A service opening in the hollow steel mast of an indoor driverless vehicle, 36 mm wide and 206 mm high, has to be closed by a removable lid, 300 a year. From the opening's centreline and lower edge, M4 threads lie 26 mm either side at heights of −8, 103 and 214 mm, and the mast's face is flat for 33 mm either side before it rounds off. People push the vehicle by its mast with up to 400 N and may press on the lid, while stacks of trays ride 31 mm in front of the face.

A flat lid is all this opening needs, so the question is how thin it can be. A hand pressing 400 N over 80 mm of height bends it across the 36 mm gap: 400 × 36 / 8 = 1,800 N mm, over 30 mm³ for 1.5 mm sheet, or 60 MPa. DC01 carries that, and the lid with its screw heads stays well clear of the trays.

I cut it by laser and powder coat it, with no bends. It is 66 mm wide, the full flat of the mast, so its edges don't stand off over the rounded corners. It laps the opening by 15 mm at the sides and 20 mm at the ends. Six 4.5 mm holes fit the threads, and the corners have a 4 mm radius because hands pass there.

The model, in FreeCAD:

```python
"""Mast cover, drawn where it sits on the vehicle: x = 0 is the opening's centreline, z counts up from the floor with the opening's lower edge at 414, and the mast's face is at y = 314, with the lid on its -y side."""

import FreeCAD as App
import Part
from FreeCAD import Vector

MAST_REAR = 314
LID_X, LID_Z, LID_W, LID_T = 26, (406, 517, 628), 66, 1.5
BOTH = (1, -1)

LID_SCREWS = [Vector(s * LID_X, MAST_REAR - LID_T, z) for z in LID_Z for s in BOTH]


def bore(shape, places, diameter, reach=12):
    """Plain or tapped holes through the walls that lie within reach of each place."""
    holes = [Part.makeCylinder(diameter / 2, 2 * reach, p - Vector(0, reach, 0), Vector(0, 1, 0)) for p in places]
    return shape.cut(holes)


cover = Part.makeBox(LID_W, LID_T, LID_Z[2] - LID_Z[0] + 24,
                     Vector(-LID_W / 2, MAST_REAR - LID_T, LID_Z[0] - 12))
corners = [e for e in cover.Edges if e.BoundBox.YLength > LID_T / 2]
cover = cover.makeFillet(4, corners)
cover = bore(cover, LID_SCREWS, 4.5)

result = cover
Part.show(result)
```
